- Moving plate of a hoist motor's brake. Springs push it against a lined disc; an electromagnet pulls it back by 0.5 mm, or 1.0 mm when worn.
- All sizes are from the motor's axis.
- Magnet: ring poles of 44 to 65.2 mm and 109 to 140 mm diameter.
- Six springs of 160 N press on the magnet's side at radius 62, at 30°, 90° and so on.
- Three fixed sleeves, 10 mm thick, stand at radius 62, at 0°, 120° and 240°. They must guide the plate and keep it from turning.
- The disc's lining, 100 / 76 mm, bears on the other side with a friction of 0.36 at a mean radius of 44 mm.
- A splined hub of 39 mm turns in the middle.
- Dry, under a cap; 3,000 pieces a year.

The plate closes the magnet's circuit, so it has to be of soft magnetic steel and flat. Mild steel S235 serves; it is laser-cut from 10 mm plate, then faced and ground on both sides to 7.8 mm. Plate of 8 mm may be rolled 0.3 mm thin or more, and would not clean up.

Its outline follows the magnet's poles, 140 mm outside and 44 mm inside, and the bore clears the turning hub by 2.5 mm.

The thickness comes from the flux. All that enters over the inner pole's 1,820 mm² must cross the plate at 65.2 mm diameter, through π × 65.2 × 7.8 = 1,600 mm². The steel there is only 14% more crowded than the pole; at half the thickness it would be more than twice as crowded.

Three notches, 10.3 mm wide, slide on the sleeves. They take the friction of one lining: 960 N × 0.36 × 44 mm / 62 mm = 245 N between them. They are open to the rim, as closed holes would leave less than 3 mm of steel outside them.

The part in CadQuery (millimetres):

```python
"""Armature. z runs along the motor's axis from the plane of the hoist's chain; the magnet lies toward -z, the disc toward +z.

SHIELD_FACE is the fixed face on the disc's far side.
"""

import cadquery as cq

SHIELD_FACE = -208
DISC_T = 8.8
ARMATURE_T = 7.8
ARMATURE_BACK = SHIELD_FACE - DISC_T - ARMATURE_T
BRAKE_D = 140
BRAKE_BOLT_R = 62
SLEEVE_D = 10
MAGNET_BORE = 44

result = (
    cq.Workplane("XY", origin=(0, 0, ARMATURE_BACK))
    .circle(BRAKE_D / 2)
    .circle(MAGNET_BORE / 2)
    .extrude(ARMATURE_T)
    # notches that slide on the sleeves
    .polarArray(BRAKE_BOLT_R + 5, 0, 360, 3)
    .slot2D(10 + SLEEVE_D + 0.3, SLEEVE_D + 0.3)
    .cutBlind(ARMATURE_T)
)
```
